- Door half of a hinge; two hinges carry a steel door of about 3 kg, 476 mm long.
- Datum: the axis of a 3 mm pin, 18 long, which is held fast in this part. The axis lies in the plane of the door rim's outer face, 3.3 mm below the rim's edge.
- The rim is 1.5 thick. Behind it, the door's top sheet lies 17.8 above the axis, with a 1.5 inside bend.
- The box's wall stands 3.2 behind the rim. The other hinge half lies on that wall and takes 1.5 of the gap. Its knuckle is 10 wide and 6.2 across, centred on the pin.
- The door opens 196°, until its corner rests on the wall 16.5 mm from the axis. With the box on its back, that puts about 200 N on each hinge, pulling the pin outward, square to the rim.
- Indoors, dry. 2,000 a year.

Only 1.7 mm is left between the rim and the other hinge half, so the leaf is 1.5 mm sheet and keeps 0.2 mm of running gap. I use 304 stainless, laser-cut and curled. It needs no coating, so there is none to rub off in the knuckle.

The plate is 40 mm wide and 15 high. It overlaps the rim by 11.7 mm, enough for spot welds, and stops short of the door's inside bend. A 10.8 mm gap in the middle takes the other knuckle with 0.4 mm each side.

That leaves two curls of 3.6 mm, and they are the weak point. At the bottom of the curl, bending and pull add up to 1.29 x 200 x 2.25 / 2.7 + 200 / 10.8 = 234 MPa at the inner face, where the 1.29 allows for the tight curve. That is past the yield of soft 304, about 210 MPa, but only at the surface. The full section gives way at 210 x 7.2 x 1.5² / 4 = 850 N mm, against 200 x 2.25 = 450 N mm here, so the hinge bears the door's weight but not a drop. The plate widens only 1.5 mm from the axis, with 1 mm radii at the roots, to keep the narrow neck short.

The model, in CadQuery:

```python
"""Door leaf."""

import cadquery as cq

SHEET = 1.5
PLAY = 0.2
KNUCKLES = 18
KNUCKLE = 10
LEAF_W = 40
LEAF_H = 15
PIN_D = 3
LEAF_NECK = 1.5


def curl(r, start, turn, width):
    """A hinge knuckle about x; start counts from +y toward +z."""
    return (
        cq.Workplane("XY")
        .transformed(rotate=(start, 0, 0))
        .moveTo(0, r + SHEET / 2)
        .rect(width, SHEET)
        .revolve(turn, (0, 0, 0), (1, 0, 0))
    )


def leaf_plate(neck):
    """The plate of a hinge leaf, on a short neck with rounded roots."""
    return (
        cq.Workplane("XZ", origin=(0, PIN_D / 2, 0))  # behind the door's rim
        .polyline([
            (-neck / 2, 0),
            (neck / 2, 0),
            (neck / 2, LEAF_NECK),
            (LEAF_W / 2, LEAF_NECK),
            (LEAF_W / 2, LEAF_H),
            (-LEAF_W / 2, LEAF_H),
            (-LEAF_W / 2, LEAF_NECK),
            (-neck / 2, LEAF_NECK),
        ])
        .close()
        .extrude(-SHEET)
        .edges("|Y")
        .filter(lambda e: e.Center().z > 1)
        .fillet(1)
    )


result = (
    curl(PIN_D / 2, 75, 285, KNUCKLES)
    .union(leaf_plate(KNUCKLES))
    .cut(cq.Workplane("XY").box(KNUCKLE + 4 * PLAY, 8, 8))
)
```
